Design the disc that shuts the air passage of an engine's throttle. The passage is a machined aluminium bore of 54 mm. A 9 mm shaft crosses it on the centre line, with a 1.55 mm slot for the disc and two M3 screws through the slot, 11.5 mm either side of the bore's axis. Closed, the disc leans 8 degrees from square to the bore; open, it lies along the flow. It bears 0.8 bar when closed, between -40 and 140 °C, and may leak no more than about 4 kg/h past its edge at that vacuum. It is slid into the slot from the inlet side with the shaft open, and must be able to centre itself in the bore before the screws are tightened. The yearly need is 200,000.

The leak limit sets the rim. With 0.03 mm of gap all round, the open area is π x 54 x 0.03 = 5.1 mm², which passes about 3 kg/h. I use aluminium 5052-H32, so plate and bore grow together and the gap holds when hot.

Sheet of 1.5 mm fits the slot with 0.05 mm to spare. Taking a strip that overhangs the shaft by 22.5 mm, 0.08 MPa bends it to about 54 MPa, well under the sheet's yield.

The blank is stamped, then its rim is milled as a cylinder tilted by 8 degrees, because a square-cut edge could not follow the bore at the closing angle. The screw holes are 3.4 mm, giving 0.2 mm of float each way for centring. Two dimples, 0.5 mm high, are too thick for the slot: they stop the plate close to its centred place as it slides in.

The part in FreeCAD (millimetres):

```python
"""Plate. Its rim is cut on the slant at which it closes."""

import FreeCAD as App
import Part
from FreeCAD import Vector

CLOSED = 8
BORE_D = 54
PLATE_T = 1.5
PLATE_GAP = 0.03
SCREW_ZS = (11.5, -11.5)
SCREW_HOLE = 3.4
DIMPLES, DIMPLE_D, DIMPLE_H = [(6.3, 17.5), (6.3, -17.5)], 3, 0.5

bore = Part.makeCylinder(
    BORE_D / 2 - PLATE_GAP, BORE_D, Vector(0, 0, -BORE_D / 2)
).rotated(Vector(0, 0, 0), Vector(0, 1, 0), CLOSED)
dimples = [
    Part.makeCylinder(DIMPLE_D / 2, DIMPLE_H, Vector(x, y, -PLATE_T / 2))
    for x, y in DIMPLES
]
bumps = [dimple.translated(Vector(0, 0, PLATE_T)) for dimple in dimples]
screws = [
    Part.makeCylinder(SCREW_HOLE / 2, 2 * PLATE_T, Vector(0, z, -PLATE_T))
    for z in SCREW_ZS
]

plate = Part.makeBox(
    2 * BORE_D, 2 * BORE_D, PLATE_T, Vector(-BORE_D, -BORE_D, -PLATE_T / 2)
)
plate = plate.common(bore).cut(screws).fuse(bumps).cut(dimples).removeSplitter()

result = plate
Part.show(result)
```
